- Thumb piece for a small sliding joystick on the grip of a handheld camera gimbal. The thumb pushes it sideways; it doesn't tilt.
- Datum: the panel's face, heights outward.
- Joystick stem: 1.96 mm round, its tip 2.8 mm above the face. It slides 1 mm each way along two axes.
- The stem comes through a 7 mm hole in the floor of a round dish. The floor is 14 mm across and 0.5 mm deep; the dish is about 15.4 mm across at the face.
- The hole must stay hidden at every position, and nothing may rub.
- Light thumb force, dry hands or gloves.
- 12,000 a year.

The hole decides the skirt. At full diagonal travel the stem is 1.4 mm off centre, so anything under 3.5 + 1.4 = 4.9 mm radius would uncover the hole. I take 5.9 mm. Moved fully, the skirt reaches 7.3 mm, still inside the dish's 7.7 mm, and it runs level with the panel's face, 0.5 mm above the floor.

The cap is moulded in ABS. A blind bore of 2.0 mm, 3 mm deep, takes the stem and is bonded to it. Above the skirt the cap narrows to a 4.2 mm waist, which leaves 1.1 mm round the bore instead of a thick lump that would sink. Two jaws in the mould form this waist.

The head is 8 mm across and 5.8 mm above the face. Its top is dished by 0.4 mm, so the thumb finds the middle and doesn't slip off.

CAD program (build123d, mm):

```python
"""Stick cap."""

from build123d import *

def outline(points, plane=Plane.XY):
    """A polygon on a plane; a third number rounds that corner."""
    flat = [p[:2] for p in points]
    if sum(a[0] * b[1] - a[1] * b[0] for a, b in zip(flat, flat[1:] + flat[:1])) < 0:
        flat.reverse()
    with BuildSketch(plane) as sketch:
        Polygon(*flat, align=None)
        for x, y, r in (p for p in points if len(p) == 3):
            fillet(sketch.vertices().sort_by_distance((x, y, 0))[0], r)
    return sketch.sketch


def turned(profile):
    """A profile of (radius, z) turned about z."""
    with BuildPart() as solid:
        revolve(outline(profile, Plane.XZ), Axis.Z)
    return solid.part


STICK_CAP = [(1, 0), (5.9, 0), (5.9, 0.9), (2.1, 1.9), (2.1, 3.4), (4, 4.4), (4, 5.2), (3.4, 5.8), (0, 5.4)]

with BuildPart() as cap:
    add(turned([*STICK_CAP, (0, 3), (1, 3)]))

result = cap.part
```
